An antechamber door is carried by a crossbar that swings down parallel to the flange, and this post catches the bar's free end. It stands in a 12 mm reamed hole, 20 mm deep, in a stainless steel block and stays there for good. Measured from the block's face, the shut bar lies between 29.3 and 59.3 mm. Its end has a 14 mm wide slot, open at the side, whose closed end comes to rest 6 mm past the post's axis; that stop centres the door. Tightening the door then pushes the bar away from the block, with up to 2.7 kN here. The bar may arrive a millimetre high or low. One for each of 200 products a year.

The post has to stop the slot, hold the bar down and guide it in, and all three are round features, so it is turned from 304 bar in one piece.

A 12 mm neck meets the slot's end 6 mm from the axis and has 1 mm to spare on each side. At 2.7 kN it carries 24 MPa in tension. The neck's shoulders are at 27.3 and 59.8 mm: 2 mm below the bar and 0.5 above it. Cones at both shoulders, 3 mm across and 1.5 high, lead in a bar that arrives off height. The head is 25 mm in diameter and its flat reaches 2.5 mm over each side of the slot. Below the neck the post is 20 mm thick and shoulders on the block. The 11.97 mm spigot fills the reamed hole, which sets the post square before it is welded.

The part in FreeCAD (millimetres):

```python
"""Catch post. Cones at both ends of the neck lead the crossbar in."""

import FreeCAD as App
import Part
from FreeCAD import Vector

BAR = 30
BAR_Z = 29.3
BAR_FLOAT = 1
POST_D = 20
POST_NECK = 12
POST_SPIGOT = 12
POST_PLAY = 0.03
HEAD_D, HEAD_T, HEAD_PLAY, LEAD_IN = 25, 5, 0.5, (3, 1.5)  # the lead-in at both ends of the neck: across, high
HEAD_Z, NECK_L = BAR_Z + BAR + HEAD_PLAY, BAR + HEAD_PLAY + 2 * BAR_FLOAT
BLOCK_T = 20


def stack(steps, z=0):
    """Round steps (diameter, length), one on the other."""
    solids = []
    for d, length in steps:
        solids.append(Part.makeCylinder(d / 2, length, Vector(0, 0, z)))
        z += length
    return solids


def rim(part, z, d):
    """The round edge of that diameter at that height."""
    return [e for e in part.Edges if isinstance(e.Curve, Part.Circle) and abs(e.Curve.Center.z - z) < 1e-4 and abs(2 * e.Curve.Radius - d) < 1e-4]


across, high = LEAD_IN
foot = HEAD_Z - NECK_L
steps = stack([(POST_SPIGOT - POST_PLAY, BLOCK_T), (POST_D, foot - high), (POST_NECK, NECK_L + 2 * high), (HEAD_D, HEAD_T - high)], -BLOCK_T)
foot_cone = Part.makeCone(POST_D / 2, POST_D / 2 - across, high, Vector(0, 0, foot - high))
head_cone = Part.makeCone(HEAD_D / 2 - across, HEAD_D / 2, high, Vector(0, 0, HEAD_Z))
post = steps[0].multiFuse(steps[1:] + [foot_cone, head_cone]).removeSplitter()
post = post.makeChamfer(1, rim(post, HEAD_Z + HEAD_T, HEAD_D))

result = post
Part.show(result)
```
